Design the belly plate of a small, often crashed camera quadcopter, 3,000 a year; x is sideways and y aft from the craft's centre. Four 12 mm arms lie on it, running to rotors at (±89, -70), 14° ahead of square, and (±83.5, 69), 49° behind it, with M3 screws at (±11, -58), (±11, -6), (±26.2, -55.4) and (±26.4, 3.3) and up to 55 N down at a root; four board screws, M3, pass at x ±10, y -41.6 and -21.6. Camera guards at x ±11 to ±16.5 stand on it with M3 screws at (±13.6, -90) and (±13.6, -83.5) but drop past it ahead of y -94.4, the camera between them needs cover from below, side panels start at x ±16.6, and a 9 x 3.2 mm USB-C body passes at (0, -84.5) between M2 screws at x ±8.2.

The plate has to clamp four arms, carry the nose and cover the camera, all in one plane. A flat sheet does that, so it is routed from 2.5 mm phenolic laminate, which also insulates the USB socket.

The outline follows the arms in four lobes 12 mm wide. Each ends 5 mm beyond its outer screw, leaving 3.4 mm of laminate outside the hole. The 55 N at an arm root spreads over an 8 mm washer under the screw head, about 42 mm², or 1.3 MPa.

Ahead of the guards' feet the plate narrows to a tongue 21.6 mm wide, 0.2 mm clear of each guard, and runs to y = -111 under the camera. Beside the panels it is 32.8 mm wide, again 0.2 mm clear. The USB slot is 9.6 x 3.9 mm, about 0.3 mm clear all round. M3 holes are 3.2 mm and M2 holes 2.2 mm. Two openings of 12 x 8 mm let air in. Outline corners have a 1.7 mm radius for the router.

The part in CadQuery (millimetres):

```python
"""Bottom plate."""

import math
import cadquery as cq

SIDES = (1, -1)  # left, right
CORNERS = [(a, b) for b in SIDES for a in SIDES]
PLATE_T = 2.5
FRONT, REAR = (89, -70, -14), (83.5, 69, 49)
ARM_HALF = 6
FRONT_BOLT, REAR_BOLT = (-64.5, -1), (-87, 0)  # outer arm screws, along and across the arm
FRONT_LOBE, REAR_LOBE = -59.5, -82  # where the plates end on the arms
M3_CLEAR = 3.2
M2_CLEAR = 2.2
ROUTER_R = 1.7  # corners of the routed outlines
POST_X = 11
POST_YS = -58, -6, 44, 57
STACK_Y, STACK_PITCH = -31.6, 20  # the 20 x 20 stack pattern
KEY_HALF = 16.5
KEY_LONG = 14
USB_Y, USB_SLOT, USB_EAR_X = -84.5, (9.6, 3.9), 8.2  # USB-C from underneath
CAGE_IN = 11
CAGE_SCREW_X = 13.6
CAGE_FOOT_YS = (-90, -83.5)
CAGE_HEEL = -94.4


def figure(points, r):
    """A polygon with all its corners rounded by r."""
    return cq.Sketch().polygon([*points, points[0]]).vertices().fillet(r).reset()


def both_sides(half):
    return [*half, *[(-x, y) for x, y in half[::-1]]]


def polar(r, angle):
    return r * math.cos(math.radians(angle)), r * math.sin(math.radians(angle))


def on_arm(arm, along, athwart=0):
    x, y, heading = arm
    (a, b), (c, d) = polar(along, heading), polar(athwart, heading + 90)
    return x + a + c, y + b + d


def pairs(*points):
    return [(s * x, y) for x, y in points for s in SIDES]


STACK_HOLES = [(a * STACK_PITCH / 2, STACK_Y + b * STACK_PITCH / 2) for a, b in CORNERS]
ARM_BOLTS = pairs(on_arm(FRONT, *FRONT_BOLT), on_arm(REAR, *REAR_BOLT))
POSTS = pairs(*[(POST_X, y) for y in POST_YS])
CAGE_FOOT_HOLES = pairs(*[(CAGE_SCREW_X, y) for y in CAGE_FOOT_YS])
USB_HOLES = pairs((USB_EAR_X, USB_Y))
LOBES = [on_arm(FRONT, FRONT_LOBE, -ARM_HALF), on_arm(FRONT, FRONT_LOBE, ARM_HALF), (KEY_HALF, STACK_Y - KEY_LONG - 0.5),
         (KEY_HALF, STACK_Y + KEY_LONG - 1.3), on_arm(REAR, REAR_LOBE, -ARM_HALF), on_arm(REAR, REAR_LOBE, ARM_HALF)]

nose = [(6, -108.7), (8, -111), (CAGE_IN - 0.2, -111), (CAGE_IN - 0.2, CAGE_HEEL + 2), (16.4, CAGE_HEEL + 0.2), (16.4, -68), (22, -61.5)]
outline = figure(both_sides([*nose, *LOBES, (15.5, -0.6)]), ROUTER_R)

# air holes
air_holes = (
    cq.Workplane("XY")
    .pushPoints([(0, -72), (0, STACK_Y)])
    .rect(12, 8)
    .extrude(PLATE_T)
    .edges("|Z")
    .fillet(3)
)

plate = (
    cq.Workplane("XY")
    .placeSketch(outline)
    .extrude(PLATE_T)
    .pushPoints([*CAGE_FOOT_HOLES, *POSTS[:4], *ARM_BOLTS, *STACK_HOLES])
    .circle(M3_CLEAR / 2)
    .cutBlind(PLATE_T)
    .pushPoints([(0, USB_Y)])
    .slot2D(*USB_SLOT)
    .cutBlind(PLATE_T)
    .pushPoints(USB_HOLES)
    .circle(M2_CLEAR / 2)
    .cutBlind(PLATE_T)
    .cut(air_holes)
)

result = plate
```
